- Needed: 50,000 doors a year for the battery bay in the belly of a pocket drone, opened with a fingernail.
- Datum: body centre, belly face z = 0, z up into the bay.
- Opening: x = ±19.9, y = 13.2 to 60.6. From |x| = 12 outward the front edge slants back, by 0.7 mm at the corners.
- The pack's underside lies at z = 1.1, its front face at y = 18.55. Ribs in the bay also end at z = 1.1.
- Rear wall: two windows 5.4 mm wide at x = ±8, open from the belly face up to z = 3.7. Behind them, from y = 61.8, lies a floor 1.1 mm thick.
- Front: a springy hook 7.4 mm wide hangs in the middle. Its rear face is at y = 15.6; its barb reaches y = 16.65 with its top at z = 2. Pushed toward −y, it lets go.
- Load: three contact pins push the pack down with 1.2 N each at y = 22.4. They have 1 mm of stroke, which sag uses up. A foam pad above the pack, 24 × 9 mm at y = 54, is squeezed from 1.5 to 1 mm and pushes it down too.

The pins push with 3.6 N near the front. Between the hook at y = 16 and the rear floor at y = 62, the front edge takes 3.6 × 40 / 46 = 3.1 N from them. The pad, taken as soft foam at 0.01 N/mm², pushes with 24 × 9 × 0.01 = 2.2 N and adds 2.2 × 8 / 46 = 0.4 N, which makes 3.5 N. The hold there must therefore be stiff, and the spring belongs to the hook, not to the door.

The door is a PC-ABS plate, 1.1 mm thick to fill the space under the pack, with 0.25 mm of gap all round. A rigid lip, 7.4 mm wide and 1 mm thick, stands up behind the hook and reaches forward over its barb by 0.8 mm. Its riser ends at y = 18.2, just clear of the pack.

A notch round the hook leaves 1.6 mm behind it for a nail. At the back two tongues, 4.8 mm wide, pass through the windows and lie on the floor. The door goes in tilted, tongues first, and snaps shut at the front. All undersides are open to one mould half, so no slide is needed.

The part in FreeCAD (millimetres):

```python
"""Battery door."""

import math

import FreeCAD as App
import Part
from FreeCAD import Vector

WALL = 1.1
BAY_X = 21
BAY_Y0 = 12.1
BAY_Y1 = 61.7
BAY_RELIEF_X, BAY_RELIEF = 12, 0.7  # the front corners fall back from the folding arms' tips
WINDOW_W = 5.4
DOOR_T, DOOR_GAP, DOOR_TONGUE_XS = 1.1, 0.25, (-8, 8)
LATCH_W = 7.4
LATCH_T = 1
LATCH_Y = 15.6
LATCH_Z = 2
NAIL_GAP = 1.6
LIP_Y = LATCH_Y + DOOR_GAP
LIP_Z = LATCH_Z + 0.05


def plan(points, radius):
    """A polygon as a face, with its corners rounded."""
    corners = [Vector(x, y, 0) for x, y in points]
    arcs = []
    for before, corner, after in zip(corners[-1:] + corners[:-1], corners, corners[1:] + corners[:1]):
        u = (before - corner).normalize()
        v = (after - corner).normalize()
        half_angle = u.getAngle(v) / 2
        setback = radius / math.tan(half_angle)
        middle = (u + v).normalize() * (radius / math.sin(half_angle) - radius)
        arcs.append((corner + u * setback, corner + middle, corner + v * setback))
    edges = []
    for arc, following in zip(arcs, arcs[1:] + arcs[:1]):
        edges.append(Part.Arc(*arc).toShape())
        edges.append(Part.LineSegment(arc[2], following[0]).toShape())
    return Part.Face(Part.Wire(edges))


def oblong(x0, x1, y0, y1, radius):
    return plan([(x0, y0), (x1, y0), (x1, y1), (x0, y1)], radius)


def flipped(points, side):
    return [(side * x, y) for x, y in points]


def along_x(points, x0, x1):
    """Extrudes a polygon of (y, z) from x0 to x1."""
    corners = [Vector(x0, y, z) for y, z in points]
    return Part.Face(Part.makePolygon(corners + corners[:1])).extrude(Vector(x1 - x0, 0, 0))


def bay_plan(inset, radius):
    half = [(BAY_RELIEF_X, BAY_Y0 + inset), (BAY_X - inset, BAY_Y0 + BAY_RELIEF + inset), (BAY_X - inset, BAY_Y1 - inset)]
    return plan(half + flipped(half[::-1], -1), radius)


edge, w, riser = BAY_Y1 - WALL - DOOR_GAP, WINDOW_W / 2 - 0.3, LATCH_Y + NAIL_GAP
door = bay_plan(WALL + DOOR_GAP, 0.6).extrude(Vector(0, 0, DOOR_T))

# notch for the hook and a nail, and the lip that lies on the hook's barb
notch = oblong(-LATCH_W / 2 - 1, LATCH_W / 2 + 1, BAY_Y0, riser, 0.5).extrude(Vector(0, 0, DOOR_T))
door = door.cut(notch)
lip = along_x([(riser, DOOR_T), (riser + LATCH_T, DOOR_T), (riser + LATCH_T, LIP_Z + LATCH_T), (LIP_Y + 0.4, LIP_Z + LATCH_T),
               (LIP_Y, LIP_Z + 0.5), (LIP_Y, LIP_Z), (riser, LIP_Z)], -LATCH_W / 2, LATCH_W / 2)

tongues = []
for x in DOOR_TONGUE_XS:  # tongues that reach through the bay's rear wall and lie on the floor
    tongues.append(along_x([(edge - 1, 0), (BAY_Y1 - 0.4, 0), (BAY_Y1 - 0.4, WALL + 0.05), (BAY_Y1 + 0.6, WALL + 0.05),
                            (BAY_Y1 + 0.85, WALL + 0.3), (BAY_Y1 + 0.85, WALL + 1.05), (edge + 0.75, WALL + 1.05),
                            (edge - 0.05, DOOR_T), (edge - 1, DOOR_T)], x - w, x + w))

result = door.fuse([lip] + tongues).removeSplitter()
Part.show(result)
```
